Design the fixed tube on which a fire monitor pans; it also carries the water. Datum: pan axis, z = 0 at the worm wheel's middle, z up.

- Inlet flange, welded: bore 114.4, from z -110 (DN100 side) to -88.
- Worm wheel: bore 100, 22 wide, two 8 mm keys opposite each other, from z -9.5 to 18.5. A 7.5 mm stop ring lies on it, which the same keys let turn 10° each way, then a DIN 471 100 × 3 circlip.
- Balls, 8 mm, bearing at 45°: 42 on a 110 circle at z -24, holding the outer body up; 38 on a 100 circle at z 40, holding it down.
- Seal bores around the tube: 110 at z -36, 96 at z 52.5, 92 at z 63; cord 3.5. The outer body reaches from z -46 to the cap's floor at 69.
- G1/4 drain at z -68, 58° clockwise from a key, seen from above.

Flow is 48 L/s at 0.8 MPa, proof 1.6 MPa. Lift is 6.3 kN in use and 10.6 kN at proof; the moment is 0.57 kN·m. Outdoors, wet; 300 a year.

Everything that must run true lies on one tube, so I turn it from 304 hollow bar with races, seal grooves and wheel seat in one chucking. 304 welds to the flange and stands fresh water.

The bore is 79 mm, which gives 9.8 m/s at 48 L/s. It opens to 99 mm at the foot to meet the DN100 main. The foot stops 5 mm inside the flange's face, leaving room for the inner weld.

The outside steps down upward: 109.4 at the lower balls, 99.4 at the upper ones, then 95.4 and 91.4 at the seals. The lands stand 0.3 mm off their bores, so only balls carry load. The seal grooves' floors lie 3 mm from the bores, which squeezes the 3.5 mm cord by 0.5 mm.

Each race has a 4.15 mm radius, and its idle flank stands 0.4 mm back so the two rows can't fight. The wheel rests on a shoulder at z -11. The drain gets a flat 20 mm seat for its sealing ring.

The part in FreeCAD (millimetres):

```python
"""Pan journal."""

import math
import FreeCAD as App
import Part
from FreeCAD import Vector

PAN_Z = 112  # from the face of the main's flange up to the wheel's middle, where z is 0
WATER_D = 79
WIDE_SLIP = 0.09
GASKET_T = 2
NECK_D = 114
DRAIN_D = 13.157
DRAIN_Z = -68
DRAIN_ANGLE = 212
DRAIN_SEAT = 56
DRAIN_SEAT_D = 20
BALL_D, RACE_R, CONTACT_ANGLE = 8, 4.15, 45
RACE_PLAY, RACE_RELIEF = 0.03, 0.4  # along the axis: the play of each loaded flank, and how far the idle flank stands back
LOW_D, LOW_Z = 110, -24
TOP_D, TOP_Z = 100, 40
LAND_GAP = 0.6  # only the balls carry
JOURNAL_TOP = 68
CORD_GROOVE_W = 4.5
CORD_GROOVE_DEPTH = 3
GREASE_SEAL, GUARD_SEAL, WATER_SEAL = (LOW_D, -36), (96, 52.5), (92, 63)
SEAL_SHOULDER = 6
CIRCLIP_D = 96.5
CIRCLIP_SLOT = 3.15
STOP_RING_T = 7.5
STOP_RING_PLAY = 0.2
WHEEL_KEY, WHEEL_KEY_Z, WHEEL_KEY_ANGLES = (8, 7, 32, 4, 3.3), 6.5, (0, 180)  # DIN 6885: width, height, keyway's length, depth in the shaft and in the hub
HOUSING_END = -46
MAIN_WIDTH = 22
ORIGIN, AXIS = Vector(0, 0, 0), Vector(0, 0, 1)


def polar(radius, angle):
    return radius * math.cos(math.radians(angle)), radius * math.sin(math.radians(angle))


def section(corners):
    """The face in the XZ plane with corners (r, z) or (r, z, "C1" for a chamfer)."""
    spots, points = [Vector(c[0], 0, c[1]) for c in corners], []
    for k, corner in enumerate(corners):
        here = spots[k]
        if len(corner) == 2:
            points.append(here)
            continue
        back, on = (spots[k - 1] - here).normalize(), (spots[(k + 1) % len(spots)] - here).normalize()
        size = float(corner[2][1:])
        points += [here + back * size, here + on * size]
    return Part.Face(Part.makePolygon(points + points[:1]))


def band(inner_d, outer_d, z0, z1):
    return section([(inner_d / 2, z0), (outer_d / 2, z0), (outer_d / 2, z1), (inner_d / 2, z1)])


def upright_slot(middle, across, spacing, radius):
    """The face of a slot along z, with its two centres spacing apart."""
    top, bottom = middle + AXIS * (spacing / 2), middle - AXIS * (spacing / 2)
    side, tip = across * radius, AXIS * radius
    sides = [Part.Arc(top + side, top + tip, top - side),
             Part.LineSegment(top - side, bottom - side),
             Part.Arc(bottom - side, bottom - tip, bottom + side),
             Part.LineSegment(bottom + side, top + side)]
    return Part.Face(Part.Wire([s.toShape() for s in sides]))


def keyway(key, shaft_d, z, angle=0):
    """A closed keyway in a shaft."""
    slot = upright_slot(Vector(shaft_d / 2 - key[3], 0, z), Vector(0, 1, 0), key[2] - key[0], key[0] / 2)
    return slot.extrude(Vector(key[1], 0, 0)).rotated(ORIGIN, AXIS, angle)


WHEEL_FACE, LOW_LAND_R, TOP_LAND_R = MAIN_WIDTH / 2, (LOW_D - LAND_GAP) / 2, (TOP_D - LAND_GAP) / 2
CIRCLIP_Z = WHEEL_FACE + STOP_RING_T + STOP_RING_PLAY
NECK_FOOT = GASKET_T + 5 - PAN_Z  # set back in the flange for the inner weld
(GUARD_LAND_R, GUARD_STEP), (WATER_LAND_R, WATER_STEP) = [((d - LAND_GAP) / 2, z - SEAL_SHOULDER) for d, z in (GUARD_SEAL, WATER_SEAL)]
JOURNAL = [(LOW_LAND_R, -WHEEL_FACE, "C1"), ((TOP_D - WIDE_SLIP) / 2, -WHEEL_FACE), ((TOP_D - WIDE_SLIP) / 2, CIRCLIP_Z + 1), (TOP_LAND_R, CIRCLIP_Z + 2),
           (TOP_LAND_R, GUARD_STEP, "C0.8"), (GUARD_LAND_R, GUARD_STEP), (GUARD_LAND_R, WATER_STEP, "C0.8"), (WATER_LAND_R, WATER_STEP), (WATER_LAND_R, JOURNAL_TOP, "C1"), (WATER_D / 2, JOURNAL_TOP, "C0.5")]
PAN_JOURNAL = [(WATER_D / 2, NECK_FOOT + 22), (WATER_D / 2 + 10, NECK_FOOT), (NECK_D / 2, NECK_FOOT, "C1"), (NECK_D / 2, HOUSING_END - 2, "C1"), (LOW_LAND_R, HOUSING_END - 2), *JOURNAL]
JOURNAL_GROOVES = [(CIRCLIP_D, CIRCLIP_Z, CIRCLIP_Z + CIRCLIP_SLOT),
                   *[(d - 2 * CORD_GROOVE_DEPTH, z - CORD_GROOVE_W / 2, z + CORD_GROOVE_W / 2) for d, z in (GREASE_SEAL, GUARD_SEAL, WATER_SEAL)]]
PAN_TURN = 270
BALL_ROWS = (LOW_D, LOW_Z, 1), (TOP_D, TOP_Z, -1)
INNER = -1


def race_of(row, side):
    """The radius on which a race's two flanks have their centres, and the heights of these: the loaded flank's, then the idle one's."""
    (diameter, z, outer_flank), aside = row, (RACE_R - BALL_D / 2) * math.sin(math.radians(CONTACT_ANGLE))
    loaded = z - side * outer_flank * (aside - RACE_PLAY)
    return diameter / 2 - side * aside, loaded, loaded - side * outer_flank * RACE_RELIEF


def race(row, side):
    radius, *heights = race_of(row, side)
    groove = upright_slot(Vector(radius, 0, sum(heights) / 2), Vector(1, 0, 0), RACE_RELIEF, RACE_R)
    return groove.revolve(ORIGIN, AXIS, 360)


def journal(corners):
    tube = section(corners).revolve(ORIGIN, AXIS, 360)
    for root_d, z0, z1 in JOURNAL_GROOVES:
        tube = tube.cut(band(root_d, NECK_D, z0, z1).revolve(ORIGIN, AXIS, 360))
    for row in BALL_ROWS:
        tube = tube.cut(race(row, INNER))
    for angle in WHEEL_KEY_ANGLES:
        tube = tube.cut(keyway(WHEEL_KEY, TOP_D, WHEEL_KEY_Z, angle))
    return tube


tube = journal(PAN_JOURNAL)
outward = Vector(*polar(1, DRAIN_ANGLE - PAN_TURN), 0)
drain_middle = Vector(0, 0, DRAIN_Z)
tube = tube.cut(Part.makeCylinder(DRAIN_SEAT_D / 2, 5, drain_middle + outward * DRAIN_SEAT, outward))
tube = tube.cut(Part.makeCylinder(DRAIN_D / 2, NECK_D / 4, drain_middle + outward * (NECK_D / 4), outward))

result = tube.removeSplitter()
Part.show(result)
```
